- The plate closes the underside of a robot arm's foot and carries its two supply sockets, which are plugged in through an opening in the stand.
- Datum: the foot's axis, and the stand's surface.
- Foot: a recess 119 mm across and 6 mm deep, round a 105 mm opening. Four M3 threads on a 111 mm circle, at 45° to the axes. Screw heads are 3 mm high.
- Power socket: M16 × 1.5 body at x −24, y −32 mm, with a 20 mm flange that stands 4 mm toward the stand.
- Bus socket: M18 × 0.75 body at x 24, y −32 mm, with a 21 mm flange that also stands 4 mm.
- Nothing may stand out of the recess.
- Load: plugs pushed and pulled by hand. Indoors.
- 40 a year.

Depth decides the thickness. The recess has 6 mm and the socket flanges take 4 mm, so at most 2 mm is left for the plate. At 1.5 mm, flanges stay 0.5 mm and screw heads 1.5 mm inside the foot.

Everything else is a flat outline with round holes, which a laser cuts in one pass from 5052-H32 sheet. The alloy resists corrosion without a coating, so tumbling the edges is all the finishing. At this number a punching tool would not pay.

The disc is 118 mm across, with 0.5 mm of play all round in its recess. Four 3.4 mm holes clear the M3 screws. The socket holes are 16.3 and 18.3 mm, 0.3 mm over their threads.

The part in CadQuery (millimetres):

```python
"""Connector plate. z = 0 is its face toward the stand, 4.5 mm above the stand's surface; z runs up into the foot."""

import cadquery as cq

PLATE_D = 118
PLATE_T = 1.5
PLATE_PCD = 111
PLATE_SCREW = 3
INLET_X, INLET_Y = 24, -32
INLET_SPOTS = {"Power": (-INLET_X, INLET_Y), "Bus": (INLET_X, INLET_Y)}  # their sockets are reached through a hole in the stand
PANEL_THREAD = {"Power": 16, "Bus": 18}
PANEL_PLAY = 0.3  # of a socket in its hole
CLEAR = {2: 2.4, 2.5: 2.9, 3: 3.4, 4: 4.5}  # ISO 273 clearance holes

plate = (
    cq.Workplane("XY")
    .circle(PLATE_D / 2)
    .polarArray(PLATE_PCD / 2, 45, 360, 4)
    .circle(CLEAR[PLATE_SCREW] / 2)
    .extrude(PLATE_T)
)
for name, at in INLET_SPOTS.items():
    inlet = cq.Workplane("XY").center(*at).circle((PANEL_THREAD[name] + PANEL_PLAY) / 2).extrude(PLATE_T)
    plate = plate.cut(inlet)

result = plate
```
